The lid of this benchtop centrifuge needs a structural plate that also closes the rotor chamber against fragments.

Datum is the hinge axis, an 8 mm pin. The closed plate's flat underside lies 12 mm above it, and a soft seal of 106 mm outside radius bears there, centred on the rotor axis 152 mm in front. Inside the seal, a steel ring of 93 mm outside radius, 20 mm deep, is welded to the plate on the same centre. It reaches past the top of the chamber's steel guard, which ends 14.5 mm below the plate. The fixed bracket's ears end 80 mm either side of centre. Outside them come 1.6 mm washers, and the pin's clips sit at 84.2 mm. At 80° open, the plate must rest on the ears' rear edges, from 3 mm behind the axis. The case's rear edge is 12 mm in front, level with the axis.

A plastic cover, 244.6 mm wide, spans 12 to 310.8 mm in front. Its M4 screws are at ±109 mm, 47, 157 and 279 mm in front. The lock's striker has M4 screws 16 and 28 mm right of centre, 282 mm in front, which run into press nuts in the plate. An earth lead needs an M4 stud.

Loads are a 100 N push anywhere or a 100 N pull at the front edge. Expect spills, ethanol and fingers. 3,000 a year.

Stainless 304 stands spills and ethanol without a coating that fingers would wear. The plate is laser cut from 3 mm sheet, and two hinge ears are bent down.

Taken as a beam from hinge to striker, a 100 N push in the middle gives 100 × 282 / 4 = 7,050 N mm. Across the screw holes that is 7,050 / (234.6 × 3² / 6) = 20 MPa. A push on the front edge of the open lid is worse. In the 158.8 mm wide neck at the hinge it gives 100 × 300 = 30,000 N mm. In 2 mm sheet that would be 30,000 / (158.8 × 2² / 6) = 283 MPa, while 304 yields at about 210 MPa. In 3 mm sheet it is 30,000 / (158.8 × 3² / 6) = 126 MPa. That is a mean: the load leaves the neck through the ears at its two ends, where the stress is higher, so a sample must first take this push without staying bent.

The third millimetre asks something of the neighbours. The ears end 84.9 mm off centre, so the pin's designer is asked for a pin 2 mm longer, with its clips at 85.2 mm. The cover's designer is asked to take 1 mm off its lower edge and screw bosses, so that its top stays where it is. The striker's screws must be 10 mm long instead of 8 mm, to pass right through their nuts. The plate also gains 0.61 kg, centred 150 mm in front, so the designer of the hinge springs is asked for 0.61 × 9.81 × 0.15 = 0.9 N m more at the closed lid, or the lid will drop on hands. The front-edge pull is to be tested.

No hole lies within 106 mm of the rotor axis, so steel is unbroken over the chamber and the seal has a flat face. Whether the plate stops the fragments of a burst rotor is still to be tested. Except at the hinge, the outline stays 0.5 mm inside the plastic cover.

The ears have 8.2 mm pin holes. Their lower corners are rounded to 9 mm, so the front ones swing within 10.4 mm of the axis. Square ones would reach 14 mm and strike the case. The tail runs 14 mm behind the axis and lands on the bracket at 80°. The bends have an inside radius of 2 mm, which 304 takes. At 3 mm their curve would begin 78.9 mm off centre and strike the bracket's ears 0.2 mm early.

The edges that hands meet are broken by 0.3 mm, also round the two bends. A break that stopped short of them would leave sharp edges from 80 mm off centre on the tail to 2 mm below the underside on the ears.

The model, in CadQuery:

```python
"""Lid plate, closed, in the machine's coordinates: the hinge axis lies at y = 327, z = 205, and y runs to the rear.
Rim, ears and tail have broken edges, also round the bends."""

import cadquery as cq

SIDES = (-1, 1)
HALF = 148
REAR_Y = 315
LID_Z = 217
LID_T = 3
BEND_R = 2  # inside; a rounder bend would strike the bracket's ears
LID_X = 122.3
LID_Y = 16.2
LID_CORNER, LID_INSET, EDGE_BREAK = 4, 0.5, 0.3  # the plate lies inside the plastic cover's rim
LID_BOSSES = [(s * 109, y) for s in SIDES for y in (48, 170, 280)]
HINGE_Y, HINGE_Z, HINGE_D, EAR_X, WASHER_T, EAR_PLAY = 327, 205, 8, 80, 1.6, 0.3
LID_EAR_X, LID_EAR_Z, LID_EAR_W, LID_EAR_R = EAR_X + WASHER_T + EAR_PLAY, HINGE_Z - 10, 24, 9
LID_TAIL = HINGE_Y + 14  # rear edge of the plate
STRIKER_Y = 45
STRIKER_BOLTS = [(x, STRIKER_Y) for x in (16, 28)]
LID_EARTH = (0, 298)


def block(x, y, z, origin):
    """Box that stands on its origin, centred in x and y."""
    return cq.Workplane("XY", origin=origin).box(x, y, z, centered=(True, True, False))


# Strap across the tail, bent down into a round ear at each end; the broken edges run on round bends and ears
ear_origin = (0, LID_TAIL - LID_EAR_W / 2, LID_EAR_Z)
ear_height = LID_Z - LID_EAR_Z
inside = block(2 * LID_EAR_X, LID_EAR_W, ear_height, ear_origin).edges("|Y and >Z").fillet(BEND_R)
strap = (
    block(2 * (LID_EAR_X + LID_T), LID_EAR_W, ear_height + LID_T, ear_origin)
    .edges("|Y and >Z").fillet(BEND_R + LID_T)
    .cut(inside)
    .edges("|X and <Z").fillet(LID_EAR_R)
    .faces("|Z exc <Z").edges("|X").chamfer(EDGE_BREAK)
)

# Plate with a broken rim, and the tongue that joins it to the strap
plate = (
    block(2 * (LID_X - LID_INSET), REAR_Y - LID_Y - 2 * LID_INSET, LID_T, (0, (LID_Y + REAR_Y) / 2, LID_Z))
    .edges("|Z").fillet(LID_CORNER - LID_INSET)
    .faces("<Z").edges().chamfer(EDGE_BREAK)
    .union(block(2 * (LID_EAR_X - BEND_R - 0.5), 10, LID_T, (0, REAR_Y, LID_Z)))
    .union(strap)
)

# Holes for the bosses, the striker, the earth stud and the hinge
holes = (
    cq.Workplane("XY", origin=(0, 0, LID_Z))
    .pushPoints(LID_BOSSES).circle(4.5 / 2)
    .pushPoints(STRIKER_BOLTS).circle(5.4 / 2)
    .pushPoints([LID_EARTH]).circle(4 / 2)
    .extrude(LID_T, both=True)
)
hinge = cq.Workplane("YZ").moveTo(HINGE_Y, HINGE_Z).circle((HINGE_D + 0.2) / 2).extrude(HALF, both=True)

result = plate.cut(holes).cut(hinge)
```
